This piece carries rain from one cross gutter of a carport roof to the next, down a 7° slope. The two gutter walls that face each other are 1505 mm apart.

Heights count down from the roof sections' underside. At the high end a spout 116 mm wide and 80 mm high stands 50 mm out of the wall, with its underside at 103 mm. It has a 3.8 mm pilot hole in each side, 28 mm from the wall and 60 mm above its underside. At the low end an open trough, 121 mm wide inside, stands 50 mm out of its wall, with its floor at 104.5 mm. Above both, the cross gutter's wall ends in a lip 1.5 mm thick, which runs 30 mm out under the roof sections. The fold between wall and lip has a radius of 10 mm and reaches down to 11.5 mm.

Water must never meet an open edge that faces upstream. The flow is about 0.13 l/s. The cross gutters can end up a few millimetres nearer together. 600 a year.

The spout has to pour into my piece, and my piece into the trough, so it laps outside the first and inside the second. The heights leave 1.5 mm between the spout's underside and the trough's floor, so I use 1.5 mm galvanised sheet. Its floor then lies against both.

It is a plain U, laser cut and folded with two bends, then powder coated. Outside it is 120 mm wide, which leaves 0.5 mm a side at each lap for coating and sealant. The walls are 93 mm high and stop 11.5 mm below the roof sections, level with the foot of the lips' folds, so they pass under the lips. The flow needs only a few millimetres of that depth, but the walls also have to cover the spout's 80 mm.

At 1493 mm long it stays 6 mm short of each wall, which takes up the roof's tolerance and still laps 44 mm at both ends. Two 5.5 mm holes, 22 mm from the high end, meet the spout's pilot holes.

CAD program (OpenSCAD, mm):

```openscad
// Upper side gutter.

$fn = 96;

ROWS = 3;
ROW_PITCH = 1685;
FASCIA_T = 2;
CLEAR_5 = 5.5;  // clearance hole
GUTTER_R = 10;
CASSETTE_L = 1550;
ROW_V = [for (row = [0 : ROWS - 1]) FASCIA_T + row * ROW_PITCH];
GUTTER_T = 1.5;
GUTTER_W = 180;
GUTTER_H = 103;
GUTTER_V = [for (row = [0 : ROWS - 2]) ROW_V[row] + (CASSETTE_L + ROW_PITCH) / 2];
RUN_W = 120;
RUN_TOP = -GUTTER_R - GUTTER_T;
RUN_GAP = 6;
UPPER_DEPTH = GUTTER_H + GUTTER_T;
LAP_SCREW_V = 28;
LAP_SCREW_H = 60;
RUN_ENDS = [GUTTER_V[0] + GUTTER_W / 2, GUTTER_V[1] - GUTTER_W / 2];
eps = 0.01;


// Rectangle from floor to rim with its two lower corners rounded.
module cup(width, floor, rim, r) {
    hull() {
        for (x = [r - width / 2, width / 2 - r])
            translate([x, floor + r]) circle(r);
        translate([-width / 2, floor + r]) square([width, rim - floor - r]);
    }
}

// Section of a folded U of that outside width, from its floor's outer face to its rim.
// radius is the inside radius of the folds.
module trough(width, floor, rim, t, radius) {
    difference() {
        cup(width, floor, rim, radius + t);
        cup(width - 2 * t, floor + t, rim + eps, radius);
    }
}

module side_gutter(depth, start, end) {
    half = (end - start) / 2;
    difference() {
        rotate([90, 0, 0])
            linear_extrude(height = 2 * (half - RUN_GAP), center = true)
                trough(RUN_W, -depth, RUN_TOP, GUTTER_T, GUTTER_T);
        translate([0, LAP_SCREW_V - half, LAP_SCREW_H + GUTTER_T - depth])
            rotate([0, 90, 0])
                cylinder(d = CLEAR_5, h = RUN_W + 2 * eps, center = true);
    }
}

side_gutter(UPPER_DEPTH, RUN_ENDS[0], RUN_ENDS[1]);
```
